- Sweeps settled dirt loose, close beside a suction inlet, under a pool cleaner that travels square to the strip.
- Datum: the tray's underside, at the middle of the strip. The pool floor lies 18 mm below, and between 17.6 and 18.1 mm as the cleaner tilts.
- The tray has a downward groove 176 mm long and 5 mm deep. It is 3.0 mm wide at the mouth and 2.9 mm at the root.
- Four slots, each 5 mm along the strip and 2.6 mm across, pass through the 2.5 mm floor at 22 and 66 mm either side of the middle.
- It must touch the floor throughout, yet two strips together may drag with no more than 1 N, since only 3 N drives the cleaner.
- Fitted and replaced from below without tools. The tray's inside is then open to the hand; in use it has 43 mm free above its floor at the slots.
- Chlorinated water, tiles and liner.
- Needed: 60,000 a year.

The strip has to be soft at the floor and firm in its groove, and one TPE moulding can do both by thickness alone.

The spine is 3.2 mm thick, so the 3.0 mm groove grips it, and 6 mm high. From it hang 44 flat bristles at 4 mm pitch, each 2.4 mm wide and only 0.8 mm thick, with 12.5 mm free to bend. They end 18.5 mm below the tray, so they still press 0.4 mm into the floor at the largest gap and 0.9 mm at the smallest. The drag depends on the grade of TPE and is to be tested against the 1 N limit.

Four studs pass through the floor. Above it each spreads by 0.8 mm a side into a barb, then tapers over 6 mm to lead it into its slot, and ends in a tail 30 mm long and 2.2 mm wide, by which it is pulled home by hand. Without the tail, only 1.3 mm of the tip would stand above the tray's floor when the taper jams in the slot. With it 31 mm does. The top 11 mm of that stands clear above the inlet, because the gap beside the inlet is only 15 mm wide at the middle studs, too narrow for finger and thumb. Once home, the tails reach 36 mm above the floor, which leaves 7 of the 43 mm free. The mould parts through the bristles, where every section is symmetrical.

The model, in CadQuery:

```python
"""Brush strip."""

import math

import cadquery as cq

WALL = 2.5  # the tray's floor
TRAY_BOTTOM = 18
BRUSH_L = 176
BRUSH_T = 3
BRUSH_SPINE = 6
BRISTLES = 44
BRISTLE_T, BRUSH_BITE = 0.8, 0.5  # the tips reach so far past the floor; as the cleaner tilts, the leading strip bites 0.9, the trailing one 0.4
STUD_YS, STUD_W, STUD_BARB = (-66, -22, 22, 66), 5, 0.8  # pulled through the floor
TAIL_L, TAIL_W = 30, 2.2  # beyond the taper; long enough to grip above the inlet

pitch, reach = BRUSH_L / BRISTLES, TRAY_BOTTOM + BRUSH_BITE
brush = (
    cq.Workplane("YZ")
    .center(0, -BRUSH_SPINE / 2)
    .rect(BRUSH_L - 0.2, BRUSH_SPINE)
    .extrude(BRUSH_T / 2 + 0.1, both=True)
)
bristles = (
    cq.Workplane("YZ")
    .center(0, -reach / 2)
    .rarray(pitch, 1, BRISTLES, 1)
    .rect(pitch - 1.6, reach)
    .extrude(BRISTLE_T / 2, both=True)
)
brush = brush.union(bristles)

barb = STUD_W / 2 + STUD_BARB
half = [
    (STUD_W / 2, 0),
    (STUD_W / 2, WALL),
    (barb, WALL),
    (barb - 6 / math.tan(math.radians(70)), WALL + 6),
    (TAIL_W / 2, WALL + 6),  # the tail, rooted in the taper
    (TAIL_W / 2, WALL + 6 + TAIL_L),
]
stud = (
    cq.Workplane("YZ")
    .polyline(half + [(-y, z) for y, z in reversed(half)])
    .close()
    .extrude(BRUSH_T / 2 - 0.2, both=True)
)
for y in STUD_YS:
    brush = brush.union(stud.translate((0, y, 0)))

result = brush
```
